Two detector boards in an optical reader are each screwed against an aluminium face, and a layer is wanted between board and metal. The board measures 92 x 36 mm. Its eight photodiodes stand 2 mm high in a row at 9 mm pitch, 7.5 mm from one long edge, and only one is lit at a time. Two M3 screws sit 41.5 mm either side of the row's middle and 9 mm from its line, toward the far edge. The metal has a slot over the diodes, 78 x 12 mm with rounded corners, which on one of the two boards is only 2 mm deep. Stray light must not creep in between board and metal, and the copper tracks must not touch the aluminium. With one for each board, 2,400 a year are needed.

One thin, opaque, insulating sheet can do both jobs. Black polyester film suits, laser-cut so that no die is needed.

The thickness is 0.5 mm. Where the slot is only 2 mm deep, the 2 mm diodes would touch its floor; the film lifts the board and leaves them 0.5 mm of air.

The outline follows the board's full 92 x 36 mm, so no track is left facing bare metal. The two 3.2 mm holes let the board's own screws locate and clamp the film, without adhesive.

A single 78 x 12 mm opening matches the slot in the metal. Eight separate windows would have to be aligned to the diodes and would gain little, since only one channel is lit at any moment. The narrowest part is the 1.5 mm strip between the opening and the near long edge; it is clamped flat between board and metal.

The model, in CadQuery:

```python
"""Detector mask. Black film that keeps light off the diodes and the board's tracks off the metal."""

import cadquery as cq

DETECTOR = (92, 36)
DETECTOR_ROW = 7.5
DETECTOR_HOLES = [(-41.5, 9), (41.5, 9)]
DIODE_ROOM = (78, 12)
MASK_T = 0.5


def make_detector_board(thick):
    return (
        cq.Workplane("XY")
        .center(0, DETECTOR[1] / 2 - DETECTOR_ROW)
        .rect(*DETECTOR)
        .extrude(thick)
        .cut(cq.Workplane("XY").pushPoints(DETECTOR_HOLES).circle(3.2 / 2).extrude(thick))
    )


def diode_room(height):
    return cq.Workplane("XY").rect(*DIODE_ROOM).extrude(height).edges("|Z").fillet(4.1)


result = make_detector_board(MASK_T).cut(diode_room(MASK_T))
```
